The moving iron of a solenoid valve in a diesel pump, this part pushes a spool through a 3 mm rod against as much as 7 N and travels 1.8 mm. Taking its pole-side end at rest as datum, the pole's rim, 10 mm inside, begins just there and is entered by the full travel, which ends on a non-magnetic shim within the rim, 1 mm thick and 6 mm outside; the rod, 30 mm long, must reach 23.3 mm toward the spool; a bush of 10 mm bore guides it from 11.2 to 21.2 mm the other way, and a closed tube, 12 mm inside, ends at 23 mm. Everything is flooded with diesel, which must not be trapped behind it, and the yearly need is 200,000.

Pull comes from iron that magnetises easily, so the material is soft C10C steel, headed and then ground outside to 9.96 mm for 0.04 mm of play in the bush.

The pole-side end is reduced to 9.5 mm over 3 mm. It can then dip 1.8 mm into the rim with a 0.25 mm gap all round, where the full diameter would all but touch.

A 2.97 mm bore runs right through. The rod is pressed 6.7 mm into it, and the rest of the bore is a way for fuel. A 1.5 mm cross hole, 8.7 mm from the pole-side end, opens it between rod and bush, so fuel from the closed end flows past the bush instead of damping the stroke.

The length of 23 mm puts the far end on the tube's end at rest. That end is bevelled.

CAD program (CadQuery, mm):

```python
"""Armature. Z points away from the spool; the pole-side end at rest is at Z = 18.3."""

import cadquery as cq

PRESS = 0.03
PLAY = 0.04  # play in the bush, on diameter
ROD = (3, 30)
ARMATURE_BUSH = (10, 12.05, 10)
ARMATURE_L = 23
METER_STROKE = 1.8
AIR_GAP = 1
CONE_FLOOR = 15.5
ARMATURE_NOSE = (9.5, 3)


def turned(profile):
    """A round piece from its half section: radius and height."""
    return cq.Workplane("XZ").polyline(profile).close().revolve(360, (0, 0), (0, 1))


def cross_hole(z, d):
    return cq.Workplane("XZ", origin=(0, 0, z)).circle(d / 2).extrude(10, both=True)


ARMATURE_Z = CONE_FLOOR + METER_STROKE + AIR_GAP  # pulled in, it stands on a non-magnetic shim
ARMATURE_TOP, ARMATURE_R, ARMATURE_VENT = ARMATURE_Z + ARMATURE_L, (ARMATURE_BUSH[0] - PLAY) / 2, (27, 1.5)
ARMATURE = [
    ((ROD[0] - PRESS) / 2, ARMATURE_Z),
    *[(ARMATURE_NOSE[0] / 2, ARMATURE_Z + z) for z in (0, ARMATURE_NOSE[1])],
    (ARMATURE_R, ARMATURE_Z + ARMATURE_NOSE[1] + 0.5),
    (ARMATURE_R, ARMATURE_TOP - 1),
    (4.2, ARMATURE_TOP),
    ((ROD[0] - PRESS) / 2, ARMATURE_TOP),
]

armature = turned(ARMATURE).cut(cross_hole(*ARMATURE_VENT))

result = armature
```
